We need a cross beam that carries both rear castors of an outdoor robot and tilts about a lengthwise pivot, so that both stay on uneven ground.

Take the castor plates' top face as height zero and the pivot as the middle. The castors' swivels are 160 mm to each side. Each plate measures 77 across by 67 along, with four M8 at 61.5 × 51.5. On the beam's middle sits a pivot block, 44 mm across, with four M6 threads at 31 across by 30 along. Its underside has a groove 50.4 mm wide and 3 mm deep that straddles the beam.

From above, gas springs press with 250 N at 105 mm each side; their height is adjustable. Rubber stops at 132 mm have their faces 20 mm up. The beam must tilt at least 3° each way.

Worst load: 560 N on one castor, up to 20 mm outside its swivel. Rain and grit reach it. Yearly need: 60.

A flat bar does this job, so I laser-cut it from 5052-H32 plate, then drill and tap it. Nothing is bent or welded.

Thickness is the main choice. At the edge of the pivot block the worst load has a lever of 160 + 20 − 22 = 158 mm, or 88 N m. A section of 50 × 12 mm has 1200 mm³, so the stress is 74 MPa, well below this alloy's yield of about 190. The 12 mm also leave 8 mm to the rubber stops, enough for 3.3° of tilt, and give the castors' M8 screws a thread in the beam itself, without nuts.

The middle is 50 mm wide to fit the block's groove, which keeps the beam square to its pivot. From 105 mm outward it widens to 67 mm, the castor plate's own length, so that each plate is backed over its whole face. Blends of 12 mm radius ease the change in width.

CAD program (CadQuery, mm):

```python
"""Rear beam. A castor is screwed under each end, and the pivot block on its middle."""

import cadquery as cq

CLEAR = {3: 3.4, 4: 4.5, 5: 5.5, 6: 6.6, 8: 9}  # clearance holes, ISO 273 medium
CASTOR_AT = (160, -165)
CASTOR_PLATE = (77, 67)
CASTOR_HOLES = (61.5, 51.5)
ROCKER_R = 4
BLEND_R = 12
BEAM_T = 12
BEAM_W = 50
BEAM_NECK = 105
BEAM_SCREWS = (31, 30)


def grid(dx, dy, x=0, y=0):
    """The corners of a rectangle about x, y."""
    return [(x + i * dx / 2, y + j * dy / 2) for i in (1, -1) for j in (-1, 1)]


def pair(x, y):
    """A place on the right, and its twin on the left."""
    return [(x, y), (-x, y)]


BEAM_TAPS = [p for swivel in pair(CASTOR_AT[0], 0) for p in grid(*CASTOR_HOLES, *swivel)]

(length, width), x = CASTOR_PLATE, CASTOR_AT[0]
quarter = [(BEAM_NECK, BEAM_W / 2), (x - length / 2, width / 2), (x + length / 2, width / 2)]
side = [*[(-u, -v) for u, v in quarter[::-1]], *[(u, -v) for u, v in quarter]]
beam = (
    cq.Workplane("XY")
    .polyline([*side, *[(u, -v) for u, v in side[::-1]]])
    .close()
    .extrude(BEAM_T)
    .edges("|Z exc (<X or >X)")
    .fillet(BLEND_R)
    .edges("|Z and (<X or >X)")
    .fillet(ROCKER_R)
)
beam = beam.faces(">Z").workplane(origin=(0, 0, 0)).pushPoints(BEAM_TAPS).hole(8)
beam = beam.faces(">Z").workplane(origin=(0, 0, 0)).pushPoints(grid(*BEAM_SCREWS)).hole(CLEAR[6])

result = beam
```
